- Holds a 12-inch touch monitor on the sheet-metal column at a machine's operator end.
- Monitor: 1.9 kg, 280 wide and 226 high, VESA 75 hole pattern with M4 threads.
- Datum: the monitor's centre, projected on the column's flat face.
- The column has four M4 holes at 62 mm either side, two level with the datum and two 36 mm below.
- The column's face is flat up to 10 mm above the datum, then curves back to the roof at a radius of 70 mm.
- The monitor's back stands 27 mm off the column, so that its plug and cable fit behind.
- Operators press the screen, at worst with 100 N at its upper or lower edge, 113 mm from the centre.
- It should not show from the front.
- 800 a year, in a clean hall.

A hat section answers this brief in one piece: a crown for the monitor, two webs for the distance and two feet for the column. I cut it from 2 mm DC01 and bend it four times, then paint it dark.

The crown is 100 mm wide over the webs, enough for the 75 mm pattern, and stands 27 mm off the column. The feet reach 72 mm either side, with the column's screws through their middles. The section is 92 mm high, so the monitor hides it, and it is open above and below for the cable.

A 100 N push at the screen's lower edge tips the bracket about its own lower edge, 46 mm below the centre. The upper two screws then hold 100 x 67 / 46 = 146 N between them, which is little for M4.

A push at the upper edge is worse. The column's flat ends 10 mm above the centre, so the top 36 mm of the feet stand free and the bracket tips about the end of the flat. The lower two screws, 46 mm below that, then hold 100 x 103 / 46 = 224 N between them, still little for M4.

The part in build123d (millimetres):

```python
"""Monitor bracket.

x runs out from the machine's middle and z up from the floor; the brief's datum is at (1105, 0, 1370).
"""

import math
from build123d import *

SKIN = 2
COLUMN_X = 1105
MONITOR_X, MONITOR_Z, VESA = (1132, 1185), 1370, 75
BRACKET_SCREWS = [(y, MONITOR_Z + z) for y in (-62, 62) for z in (-36, 0)]
CLEARANCE = {3: 3.4, 4: 4.5, 5: 5.5, 6: 6.6, 8: 9, 16: 16.5}
COUNTERBORE = {3: 6.5, 4: 8.2, 5: 9.5, 6: 11, 8: 15}
RIGHT = (1, 0, 0)
FAR = (0, 1, 0)
UP = (0, 0, 1)
CUT = Mode.SUBTRACT
ON_BASE = (Align.CENTER, Align.CENTER, Align.MIN)


def both(half):
    return (-half, half)


def at(axis, level, points):
    """Points of a pattern on the plane square to an axis."""
    return [{"x": (level, u, v), "y": (u, level, v), "z": (u, v, level)}[axis] for u, v in points]


def around(centres, pattern):
    return [(a + u, b + v) for a, b in centres for u, v in pattern]


def grid(du, dv):
    return [(u, v) for u in both(du / 2) for v in both(dv / 2)]


def path(points, closed=True):
    """Lines through corners (u, v), or (u, v, radius) where they are rounded."""
    corners, edges, ends = [Vector(p[0], p[1]) for p in points], [], []
    for k, (corner, point) in enumerate(zip(corners, points)):
        r = point[2] if len(point) > 2 else 0
        if not r:
            ends.append((corner, corner, None))
            continue
        a, b = (corners[k - 1] - corner).normalized(), (corners[(k + 1) % len(corners)] - corner).normalized()
        half = math.acos(a.dot(b)) / 2
        start, end = corner + a * (r / math.tan(half)), corner + b * (r / math.tan(half))
        ends.append((start, end, Edge.make_three_point_arc(start, corner + (a + b).normalized() * (r / math.sin(half) - r), end)))
    for k, (_, end, arc) in enumerate(ends if closed else ends[:-1]):
        following = ends[(k + 1) % len(ends)][0]
        edges += [arc] if arc else []
        edges += [Edge.make_line(end, following)] if (following - end).length > 1e-6 else []
    return Wire(edges)


def prism(axis, points, span, mode=Mode.ADD):
    """An outline extruded along an axis."""
    plane = {"x": Plane.YZ.offset(span[0]), "y": Plane.XZ.offset(-span[0]), "z": Plane.XY.offset(span[0])}[axis]
    extrude(plane * Face(path(points)), span[1] - span[0], dir={"x": RIGHT, "y": FAR, "z": UP}[axis], mode=mode)


def inset(line, t):
    """The line that runs t to the right of an open line; its radii follow."""
    out = []
    for k, p in enumerate(line):
        ways = [(Vector(b[:2]) - Vector(a[:2])).normalized() for a, b in zip(line[max(k - 1, 0):k + 1], line[max(k, 1):k + 2])]
        first, last = (Vector(w.Y, -w.X) for w in (ways[0], ways[-1]))
        q = Vector(p[:2]) + (first + last) * (t / (1 + first.dot(last)))
        out.append((q.X, q.Y, p[2] + math.copysign(t, ways[0].cross(ways[-1]).Z)) if len(p) > 2 else (q.X, q.Y))
    return out


def folded(line, t):
    """The section of a bent sheet, whose metal lies to the right of the line."""
    return [*line, *reversed(inset(line, t))]


def rods(points, way, d, length, mode=Mode.ADD):
    with Locations(*[Plane(p, z_dir=way).location for p in points]):
        Cylinder(d / 2, length, align=ON_BASE, mode=mode)


def holes(points, way, d, depth):
    rods(points, way, d, depth, CUT)


def clear(points, way, m, depth, sunk=0):
    holes(points, way, CLEARANCE[m], depth)
    if sunk:
        holes(points, way, COUNTERBORE[m], sunk)


crown = MONITOR_X[0] - SKIN
with BuildPart() as part:
    hat = [(COLUMN_X, -72), (COLUMN_X, -48, 4), (crown, -48, 2), (crown, 48, 2), (COLUMN_X, 48, 4), (COLUMN_X, 72)]
    prism("z", folded(hat, SKIN), (MONITOR_Z - 46, MONITOR_Z + 46))
    clear(at("x", crown, around([(0, MONITOR_Z)], grid(VESA, VESA))), RIGHT, 4, SKIN)  # VESA 75
    clear(at("x", COLUMN_X, BRACKET_SCREWS), RIGHT, 4, SKIN)

result = part.part
```
